The outer doors of a walk-in substation, four gate leaves and a side door, are pulled open by a fixed grip. Locks and bolts are separate.

- It sits on the flat outer face of the leaf, which is 2 mm steel sheet.
- Four fingers in a winter glove must get behind it: 100 mm wide, 30 mm thick.
- Some leaves are hinged on the left and some on the right. The fingers always reach in from the hinge side, and one piece must suit both.
- Pull: up to 250 N, square to the leaf, spread over the four fingers.
- Outdoors, -45 to +40 °C. Snow and rain must not collect in it.
- No sharp corners at the hand.
- We need 200 a year.

An angle with one bend is enough for a fixed grip. It is laser-cut from 3 mm S235, folded, deburred, welded to the leaf on its edge and painted with it. At 200 a year it needs no tool of its own.

The web holds the grip 38.5 mm off the leaf, which leaves room for a 30 mm glove. The grip reaches 36 mm from the middle of the web and is 108 mm high, enough for four gloved fingers. Its two free corners are rounded to 10 mm.

The shape is the same above and below its middle, so turning it upside down changes a left-hand grip into a right-hand one. Top and bottom are open, and water and snow fall through.

A pull of 250 N at the very edge bends the sheet with 250 x 36 / (108 x 3² / 6) = 56 MPa, against a yield of 235 MPa.

CAD program (build123d, mm):

```python
"""Door handle."""

from build123d import *

BOTH = NEAR, FAR = (-1, 1)


def about(size, middle=0):
    """The two ends of a size that is centred on middle."""
    return middle - size / 2, middle + size / 2


HANDLE_H = 108
X, Y, Z = Vector(1, 0, 0), Vector(0, 1, 0), Vector(0, 0, 1)


def prism(sketch, axis, span, mode=Mode.ADD):
    """Extrudes a sketch along X (drawn in y, z), Y (drawn in x, z) or Z (drawn in x, y)."""
    start, end = sorted(span)
    plane = Plane.YZ.offset(start) if axis is X else Plane.XZ.offset(-start) if axis is Y else Plane.XY.offset(start)
    extrude([plane * face for face in sketch.faces()], amount=end - start, dir=axis, mode=mode)


def folded(points, thickness, radius=None):
    """The section of a sheet or bar that is bent along a middle line; the inside radius is one thickness unless given."""
    radius, points = radius or thickness, [Vector(p) for p in points]
    ways = [(b - a).normalized() for a, b in zip(points, points[1:])]
    sides = [Vector(-way.Y, way.X) for way in ways]
    mitres = [sides[0], *[(m + n) / (1 + m.dot(n)) for m, n in zip(sides, sides[1:])], sides[-1]]
    right, left = ([p + m * (side * thickness / 2) for p, m in zip(points, mitres)] for side in BOTH)
    with BuildSketch() as sketch:
        Polygon(*right, *left[::-1], align=None)
        for k in range(1, len(ways)):
            inner, outer = (left[k], right[k]) if ways[k - 1].cross(ways[k]).Z > 0 else (right[k], left[k])
            fillet(sketch.vertices().sort_by_distance(inner)[0], radius)
            fillet(sketch.vertices().sort_by_distance(outer)[0], radius + thickness)
    return sketch.sketch


with BuildPart() as handle:
    prism(folded([(0, 0), (0, -40), (36, -40)], 3, 4), Z, about(HANDLE_H))
    fillet(handle.edges().filter_by(Axis.Y).group_by(Axis.X)[-1], 10)

result = handle.part
```
